- Endless track for one side of a robot of up to 90 kg that drives on floors, gravel and stairs, in rain and at up to 40 °C.
- Reinforcement: a bought endless ply of rubberised aramid cord, 70 mm wide, 1 mm thick and 2,009 mm round, with a window 8 mm square at mid-width under each lug, to be built in.
- Sprocket: 78 mm radius, with ten round pockets 24 mm in diameter, centred at 75 mm radius and 22 mm wide across the track.
- Road wheels, rollers and idler: each has a central groove 22 mm wide and 14 mm deep.
- The smallest roller has a 34 mm radius, the idler 50 mm.
- The track lies taut round sprocket, idler and front top roller, which is one of the smallest. From the sprocket's centre, the idler's is 771 mm ahead and 28 mm lower, the roller's 608 mm ahead and 105 mm higher.
- Loads: the idler's spring pushes with 960 N; the sprocket turns with up to 65 Nm.
- 80 a year.

The sprocket has to drive the track and the grooves have to guide it; one row of inner lugs does both. With an 8 mm belt and the cords at its middle, the cord line runs at 82 mm radius. Ten pockets then give a pitch of 515 / 10 = 51.5 mm, and 2,009 mm holds exactly 39 lugs.

Each lug is 18 mm wide, which leaves 2 mm on each side in the grooves. It is 12 mm high, so it never touches their bottom. Its flanks taper from about 20 mm to 10 mm, so it slips into and out of a pocket. At peak torque the cords carry 65 / 0.082 = 790 N of drive; the rubber only passes it on.

Outside stand 78 cleats, 6 mm high and across the full 70 mm, to bite on stair edges. Natural rubber resists tearing there. The belt is pressed endless round its cords, so it has no joint to fail.

CAD program (CadQuery, mm):

```python
"""Track, drawn taut round its wheels: x forward from 368 mm ahead of the sprocket's axis, y up from the ground, z across from the track's middle."""

from math import acos, atan2, cos, degrees, dist, radians, sin
import cadquery as cq


def polar(r, angle, centre=(0, 0)):
    return (centre[0] + r * cos(radians(angle)), centre[1] + r * sin(radians(angle)))


def heading(a, b):
    return degrees(atan2(b[1] - a[1], b[0] - a[0]))


TRACK_W = 70
BELT_T = 8
CLEAT_H = 6
LUG_H = 12
LUG_W = 18
LUGS = 39
CORD_T = 1
TREAD = BELT_T + CLEAT_H
SPROCKET_R = 78
ROLLER_R = 34
IDLER_R = 50
SPROCKET, FRONT_ROLLER, IDLER = (-368, SPROCKET_R + TREAD), (240, 197), (403, IDLER_R + TREAD)
TRACK_WHEELS = [(SPROCKET, SPROCKET_R), (IDLER, IDLER_R), (FRONT_ROLLER, ROLLER_R)]


def belt_arcs(wheels, out):
    """The belt's bends round the wheels, each as centre, radius, start angle and sweep."""
    pairs = list(zip(wheels, wheels[1:] + wheels[:1]))
    normals = [heading(a, b) - degrees(acos((ra - rb) / dist(a, b))) for (a, ra), (b, rb) in pairs]
    return [
        (a, ra + out, normals[k - 1], (normals[k] - normals[k - 1]) % 360)
        for k, (a, ra) in enumerate(wheels)
    ]


def belt_line(wheels, out):
    """The room inside a taut belt that lies `out` off the wheels (centre, radius), listed anticlockwise."""
    plan = cq.Workplane("XY")
    for k, (centre, r, angle, sweep) in enumerate(belt_arcs(wheels, out)):
        start = polar(r, angle, centre)
        plan = plan.lineTo(*start) if k else plan.moveTo(*start)
        plan = plan.threePointArc(polar(r, angle + sweep / 2, centre), polar(r, angle + sweep, centre))
    return plan.close()


def cleat_stations():
    """Along the cords, with y pointing into the loop; a lug stands at every second one."""
    arcs = belt_arcs(TRACK_WHEELS, BELT_T / 2)
    bends = [r * radians(sweep) for _, r, _, sweep in arcs]
    straights = [
        dist(polar(r, angle + sweep, centre), polar(next_r, next_angle, next_centre))
        for (centre, r, angle, sweep), (next_centre, next_r, next_angle, _) in zip(arcs, arcs[1:] + arcs[:1])
    ]
    length = sum(bends) + sum(straights)
    start = arcs[0][1] * radians((180 - arcs[0][2]) % 360)
    stations = []
    for k in range(2 * LUGS):
        s = (start + k * length / (2 * LUGS)) % length
        for (centre, r, angle, sweep), bend, straight in zip(arcs, bends, straights):
            if s <= bend:
                normal = angle + degrees(s / r)
                spot = polar(r, normal, centre)
                break
            s -= bend
            if s <= straight:
                normal = angle + sweep
                spot = polar(s, normal + 90, polar(r, normal, centre))
                break
            s -= straight
        stations.append(cq.Location((spot[0], spot[1], 0), (0, 0, 1), normal + 90))
    return stations


def place(body, spots):
    shape = body.val()
    return cq.Workplane("XY").pushPoints(spots).eachpoint(lambda spot: shape.moved(spot))


def make_track_cords():  # the mould holds its edges, and the rubber keys through it under each lug
    ply = (
        belt_line(TRACK_WHEELS, (BELT_T + CORD_T) / 2)
        .extrude(TRACK_W / 2, both=True)
        .cut(belt_line(TRACK_WHEELS, (BELT_T - CORD_T) / 2).extrude(TRACK_W / 2, both=True))
    )
    return ply.cut(place(cq.Workplane("XY").box(8, 3 * CORD_T, 8), cleat_stations()[::2]))


stations = cleat_stations()
cleat = (
    cq.Workplane("XY")
    .polyline([(-8, -2), (-4, -BELT_T / 2 - CLEAT_H), (4, -BELT_T / 2 - CLEAT_H), (8, -2)])
    .close()
    .extrude(TRACK_W / 2, both=True)
)
lug = (
    cq.Workplane("XY")
    .polyline([(-11, 2), (11, 2), (5, BELT_T / 2 + LUG_H), (-5, BELT_T / 2 + LUG_H)])
    .close()
    .extrude(LUG_W / 2, both=True)
)
track = (
    belt_line(TRACK_WHEELS, BELT_T)
    .extrude(TRACK_W / 2, both=True)
    .cut(belt_line(TRACK_WHEELS, 0).extrude(TRACK_W / 2, both=True))
    .union(place(cleat, stations))
    .union(place(lug, stations[::2]))
    .cut(make_track_cords())
)

result = track
```
